This plate closes one end of a cart's removable steel platform. It also forms the outer wall of a sling pocket that runs across that end.

Datum: the platform's underside, at its middle.
- The platform is 1600 mm wide and 165 mm high. It stands on a flat steel plate.
- A bar 30 wide and 65 high runs along each upper long edge, from height 100 to 165, right to the platform's end. It must pass over this plate and be welded to it.
- The deck sheet, 15 thick with its top at 165, butts against the inner face. So does the pocket's 10 mm floor, at height 0.
- The end zone available is 10 mm deep.

Slung by its four corners, the 1.8 t platform puts 4.4 kN upward into each bar at each end. Hands and slings touch the outer edges. We make 24 a year.

The long bars decide the outline. Up to 100 mm the plate is the full 1600 mm wide. Above that it narrows to 1540, so each bar passes over a shoulder 30 mm wide and is welded there. The middle rises to 165 and covers the edge of the deck sheet.

The plate is 10 mm S355, which uses the full depth of the end zone. If the whole 4.4 kN at one bar's end passed through its 30 × 10 mm shoulder, the stress would be 15 MPa. Thickness is therefore a matter of knocks and sound welds, not of lifting.

Laser cutting makes the stepped outline in one pass, with no separate corner pieces. The exposed outer edges at top, bottom and sides are broken by 0.5 mm, because slings and hands meet them. Paint follows once the platform is welded.

CAD program (FreeCAD, mm):

```python
"""Platform end, drawn lying flat: y is its height. Origin: the middle of the inner face's lower edge; z points out of the platform."""

import FreeCAD as App
import Part
from FreeCAD import Vector

WIDTH = 1600
SIDE_Y = WIDTH / 2
WALL_Z = 660
RIB_T = 10
TOP_T = 30
BODY_Z = WALL_Z + TOP_T
EDGE_BREAK = 0.5
POCKET_Z = 790
DECK_Z = 855
RAIL_W = 30
PLATFORM_H, POCKET_H = DECK_Z - BODY_Z, POCKET_Z - BODY_Z


def make_cross_plate(reach, low, high):
    """An upright plate across the platform, notched for the edge rails."""
    notch = WIDTH / 2 - RAIL_W
    points = [
        Vector(-reach, low, 0),
        Vector(reach, low, 0),
        Vector(reach, POCKET_H, 0),
        Vector(notch, POCKET_H, 0),
        Vector(notch, high, 0),
        Vector(-notch, high, 0),
        Vector(-notch, POCKET_H, 0),
        Vector(-reach, POCKET_H, 0),
    ]
    profile = Part.Face(Part.makePolygon(points + points[:1]))
    return profile.extrude(Vector(0, 0, RIB_T))


def make_platform_end():
    plate = make_cross_plate(SIDE_Y, 0, PLATFORM_H)
    level, upright = [], []
    for edge in plate.Edges:
        c = edge.CenterOfMass
        if abs(c.z - RIB_T) < 1e-4 and (abs(c.y) < 1e-4 or abs(c.y - PLATFORM_H) < 1e-4):
            level.append(edge)
        elif abs(abs(c.x) - SIDE_Y) < 1e-4 and abs(c.y - POCKET_H / 2) < 1e-4:
            upright.append(edge)
    return plate.makeChamfer(EDGE_BREAK, level + upright)


result = make_platform_end()
Part.show(result)
```
